If the controller fails, this pin ends the travel of a robot's elbow. It hangs from the underside of the upper arm, 203 mm from the elbow axis, and strikes the flank of the iron arm below.

Datum: the pin's axis at the upper arm's underside. The lower arm's top edge passes 25 mm beneath, with a 5 mm radius on it. The upper arm is cast aluminium A356, yielding at about 200 MPa, and has a solid boss there, Ø72 at the face and Ø58 at 68 mm depth.

One blow brings 250 J. The pin may give way by up to 9 mm, after which other parts would collide. The arm must survive undamaged, and a fitter must be able to change the pin from below with a hand tool. We make 300 robots a year, one pin in each.

The pin has to absorb the blow, so it should bend, not break. I turn it from soft S355 bar. A Ø24 stud bends on at about 24³/6 × 480 MPa = 1.1 kN m, hardening included, so 250 J bends it by 0.23 rad, or 13°. The iron arm's edge bears about 29 mm below the face, where that is 7 mm of give. A crash test must confirm this.

The blow is then about 38 kN on average, and some 45 kN at its end. To spare the aluminium, the stud stands on a thicker shank, Ø40 × 55 mm, in a bored seat. The pressure at its mouth is 45,000 / (40 × 55) × (4 + 6 × 29/55) = 147 MPa, below yield.

An M10 tail only draws the shank home. The stud is 37 mm long, which puts 7 mm of it on the straight flank below the edge radius. A 2 mm fillet at its root spreads the bend, and an 8 mm hexagon socket in the end takes the key.

CAD program (build123d, mm):

```python
"""Elbow stop pin, drawn upside down: z = 0 is the upper arm's underside, and +z points down, out of the arm."""

import math
from dataclasses import dataclass
from build123d import *

FIT, LEAD_IN = 0.04, 0.5  # play of a spigot in its H7 seat; chamfer at each seat's mouth
PITCH = {3: 0.5, 4: 0.7, 5: 0.8, 6: 1, 8: 1.25, 10: 1.5, 12: 1.75}
KEY_AF = {3: 2.5, 4: 3, 5: 4, 6: 5, 8: 6, 10: 8}
STOP_ROOT_R, STOP_SOCKET = 2, (7, 10)  # the fillet in which a stop bends; depth and pilot depth of its hexagon socket


@dataclass(frozen=True)
class Stop:
    """An end stop's stud. Its thicker shank lies flush in a bored seat, so that the stud bends before the seat gives; the tail only draws it home, with thread lock."""
    d: float
    h: float
    shank: tuple
    tail: tuple
    relief: tuple

    @property
    def depth(self):
        return self.shank[1] + self.tail[1]


ELBOW_PIN = Stop(24, 37, (40, 55), (10, 13), (2.65, 1))  # shank and tail


def facing(point, way):
    """A place on a face, its z pointing out of the metal."""
    return Plane(origin=point, z_dir=way).location


def above(z, points=((0, 0),)):
    return [facing((x, y, z), (0, 0, 1)) for x, y in points]


@dataclass(frozen=True)
class Holes:
    """Like holes. kind: drill, tap, ream, spot (a flat floor), recess (milled) or seat (H7, with a lead-in).
    head: a counterbore's diameter and depth, or a countersink's diameter alone."""
    kind: str
    d: float
    depth: float
    places: list
    through: bool = False
    head: tuple = ()
    fine: float = 0

    @property
    def pitch(self):
        return self.fine or PITCH[self.d]

    @property
    def drilled(self):
        """Diameter and depth of the drill that goes ahead."""
        if self.kind == "tap":
            return round(self.d - self.pitch + 0.01, 1), self.depth + 3 * self.pitch
        return (self.d - 0.15, self.depth + 1.5) if self.kind == "ream" else (self.d, self.depth)

    def seats(self, lift=0):
        """Where the heads of the screws bear."""
        return [place * Pos(0, 0, lift - (self.head[1] if len(self.head) == 2 else 0)) for place in self.places]

    def profile(self):
        r, end = self.d / 2, -self.depth - (1 if self.through else 0)
        if len(self.head) == 2:
            mouth = [(self.head[0] / 2, 2), (self.head[0] / 2, -self.head[1]), (r, -self.head[1])]
        elif self.head or self.kind == "seat":
            wide = self.head[0] / 2 if self.head else r + LEAD_IN
            mouth = [(wide, 0), (r, r - wide)]
        else:
            mouth = [(r, 2)]
        floor = [(r, end), (0, end)]
        if self.kind in ("drill", "tap", "ream") and not self.through:
            core, deep = self.drilled[0] / 2, -self.drilled[1]
            floor = [(r, end)] + ([(core, end), (core, deep)] if core < r else []) + [(0, deep - core * math.tan(math.radians(20)))]
        return [(0, mouth[0][1])] + mouth + floor


def outline(points, plane=Plane.XZ):
    """A closed half section or profile, to revolve or extrude."""
    return Face(Wire.make_polygon([plane.from_local_coords(point) for point in points]))


def cut_holes(*groups):
    for holes in groups:
        cutter = Solid.revolve(outline(holes.profile()), 360, Axis.Z)
        add([cutter.moved(place) for place in holes.places], mode=Mode.SUBTRACT)


def stop_section(stop):
    """A stop's outside, rising from the tip of its tail: what lies in the seat, whose mouth is on z = 0, and what stands out of it."""
    r, shank, floor, tail, tip, (relief, sunk) = stop.d / 2, (stop.shank[0] - FIT) / 2, -stop.shank[1], stop.tail[0] / 2, -stop.depth, stop.relief
    return ([(tail - 1, tip), (tail, tip + 1), (tail, floor - relief), (tail - sunk, floor - relief), (tail - sunk, floor), (shank - LEAD_IN, floor), (shank, floor + LEAD_IN)],
            [(shank, -0.3), (shank - 0.3, 0), (r, 0), (r, stop.h - 0.5), (r - 0.5, stop.h)])


stop = ELBOW_PIN

(depth, pilot), key, (sunk, proud) = STOP_SOCKET, KEY_AF[stop.tail[0]], stop_section(stop)
with BuildPart() as stud:
    with BuildSketch(Plane.XZ) as section:
        Polygon(*sunk, *proud, (0, stop.h), (0, -stop.depth), align=None)
        fillet(section.vertices().sort_by_distance((stop.d / 2, 0, 0))[0], STOP_ROOT_R)
    revolve(axis=Axis.Z)
    cut_holes(Holes("drill", key, pilot, above(stop.h)))
    with BuildSketch(Plane.XY.offset(stop.h)):
        RegularPolygon(key / 2, 6, major_radius=False)
    extrude(amount=-depth, mode=Mode.SUBTRACT)

result = stud.part
```
